- Rear cover of a humanoid robot's chest, 150 a year. People see it and lean on it, and technicians take it off often.
- Datum: the lower hem, the body's middle, and the plane where front and rear covers meet.
- Fixing: four M4 posts at ±50 mm, heights 246 and 358, ending 107 mm behind the plane.
- Front cover: same outline, so that the two meet all round.
- Collar: sits on top at height 437.
- Side panels: 100 mm wide, round the shoulder joints at height 338; outer faces 163 mm from the middle.
- Controls to be reached from behind: a stop button for a 22 mm hole at height 200, and two 12 mm push buttons at ±56 mm, height 224.
- Heat: about 60 W inside, moved by two 40 mm fans in the sides. The power board lies at height 302.

This is a large, shallow shell with one open side and modest numbers, which suits vacuum forming. I use 3 mm ABS. The sides lean 3 degrees so that it leaves the tool, and since the front cover has the same outline, one tool forms both; only the routing differs.

The back is flat at 110 mm, so posts, buttons and nuts all bear square on its inner face at 107 mm. Four plain holes take the screws, and nothing is bonded in.

The body bulges past the side panels at the shoulders. I trim the shell at 165 mm from the middle, which opens the flanks just there and leaves the panels almost flush. It stops 0.3 mm short of the meeting plane and of the collar.

Seven slots, 72 by 5 mm, lie behind the power board. Together they open about 2,500 mm², more than two 36 mm fan openings, so they don't throttle the air. The hem is bevelled.

The model, in CadQuery:

```python
"""Chest back. X runs across from the body's middle, Y to the rear from the meeting plane, Z up; the lower hem lies at z = 126."""

import math
import cadquery as cq

FORMED_WALL = 3
SEAM = 0.3
CLEAR = {2: 2.4, 2.5: 2.9, 3: 3.4, 4: 4.5, 5: 5.5, 6: 6.6, 8: 9}
PANEL_HOLE = 22.5
BUTTON_HOLE = 12.2
CHEST_FOOT = 6  # the forming tool goes on past the seam
CHEST = tuple((z, a, b + CHEST_FOOT, 3.6, q) for z, a, b, q in (
    (112, 107, 87, 3), (136, 110, 89, 3), (200, 118, 94, 3), (260, 129, 100, 2.7), (285, 140, 106, 2.4), (310, 154, 111, 2.2), (340, 170, 112, 2),
    (400, 181, 112, 2), (470, 183, 112, 2), (505, 178, 111.5, 2), (522, 163, 108, 2), (543, 125, 95, 2.3), (563, 98, 76, 2.6), (576, 84, 62, 2.6)))
HEM_BEVEL = tuple((z, a, b + CHEST_FOOT, 3.6, 3) for z, a, b in ((104, 98, 77), (164, 122, 101)))
CHEST_X, CHEST_Y, CHEST_HEM, CHEST_TOP = 165, 110, 126, 563
ARM_RELEASES = [(x, 350) for x in (56, -56)]
BACK_STOP_Z = 326
BACK_SCREWS = [(x, z) for x in (-50, 50) for z in (372, 484)]


def block(half, y0, y1, z0, z1):
    """A box, half to each side of the middle."""
    return cq.Workplane("XY", origin=(0, y0, z0)).box(2 * half, y1 - y0, z1 - z0, centered=(True, False, False))


def section(z, a, b, p, q, lean, count=20):
    """Evenly spaced points on the upper half of a superellipse, which leans in for draft."""
    fine = []
    for k in range(721):
        t = k * math.pi / 720
        c, s = round(math.cos(t), 12), round(math.sin(t), 12)
        rise = abs(s) ** (2 / q)
        fine.append(cq.Vector((a - math.tan(math.radians(lean)) * b * rise) * math.copysign(abs(c) ** (2 / p), c), b * rise, z))
    run = [0]
    for u, v in zip(fine, fine[1:]):
        run.append(run[-1] + (v - u).Length)
    points, i = [], 0
    for k in range(count):
        s = run[-1] * k / count
        while run[i + 1] <= s:
            i += 1
        points.append(fine[i] + (fine[i + 1] - fine[i]) * ((s - run[i]) / (run[i + 1] - run[i])))
    return points + fine[-1:]


def even(rows):
    """Rows at even steps, on curves through the given ones that never overshoot."""
    steps = [math.hypot(b[0] - a[0], max(abs(b[i] - a[i]) for i in (1, 2))) for a, b in zip(rows, rows[1:])]
    rates = [[(v - u) / h for u, v in zip(a, b)] for a, b, h in zip(rows, rows[1:], steps)]
    slopes = [rates[0], *([2 * p * q / (p + q) if p * q > 0 else 0 for p, q in zip(a, b)] for a, b in zip(rates, rates[1:])), rates[-1]]
    out, count = [], min(max(round(sum(steps) / 12), 14), 36)
    for i in range(count):
        s, k = i * sum(steps) / (count - 1), 0
        while k < len(steps) - 1 and s > steps[k]:
            s, k = s - steps[k], k + 1
        t, h = s / steps[k], steps[k]
        out.append([(1 + 2 * t) * (1 - t) ** 2 * a + t * (1 - t) ** 2 * h * p + t * t * (3 - 2 * t) * b + t * t * (t - 1) * h * q
                    for a, b, p, q in zip(rows[k], rows[k + 1], slopes[k], slopes[k + 1])])
    return out


def skin(rows, wall=0, lean=3):
    """The half toward +Y of a smooth solid along Z through rows, or the room that lies wall inside it."""
    net, wires = [section(*row, lean) for row in even(rows)], []
    for i, row in enumerate(net):
        points, last = [], len(row) - 1
        for k, p in enumerate(row):
            across = row[min(k + 1, last)] - row[max(k - 1, 0)]
            along = net[min(i + 1, len(net) - 1)][k] - net[max(i - 1, 0)][k]
            points.append(p - across.cross(along).normalized() * wall)
        if i in (0, len(net) - 1):
            level = sum(p.z for p in points) / len(points)
            points = [cq.Vector(p.x, p.y, level) for p in points]
        points[0], points[-1] = (cq.Vector(p.x, 0, p.z) for p in (points[0], points[-1]))
        curve = cq.Edge.makeSpline(points, parameters=[float(k) for k in range(len(points))])
        wires.append(cq.Wire.assembleEdges([curve, cq.Edge.makeLine(points[-1], points[0])]))
    return cq.Workplane(obj=cq.Solid.makeLoft(wires))


def chest_body(wall=0):
    """Half of the chest, toward +Y, with a bevelled hem and a flat for the posts and controls."""
    bevel = block(130, 1, 120, CHEST_HEM - 17, CHEST_HEM + 17).cut(skin(HEM_BEVEL, wall))
    return (
        skin(CHEST, wall)
        .intersect(block(220, 1, 150, 90, 600))
        .cut(bevel)
        .translate((0, -CHEST_FOOT, 0))
        .cut(block(150, CHEST_Y - wall, CHEST_Y + 20, 200, 600))
    )


openings = (
    cq.Workplane("XZ", origin=(0, CHEST_Y + 9, 0))
    .pushPoints([(0, BACK_STOP_Z)]).circle(PANEL_HOLE / 2)
    .pushPoints(ARM_RELEASES).circle(BUTTON_HOLE / 2)
    .pushPoints(BACK_SCREWS).circle(CLEAR[4] / 2)
    .pushPoints([(0, z) for z in range(392, 465, 12)]).slot2D(72, 5)
    .extrude(CHEST_Y + 9 - 30)
)

cover = (
    chest_body()
    .intersect(block(CHEST_X, SEAM, CHEST_Y + 9, CHEST_HEM, CHEST_TOP - SEAM))
    .cut(chest_body(FORMED_WALL))
    .cut(openings)
)

result = cover
```
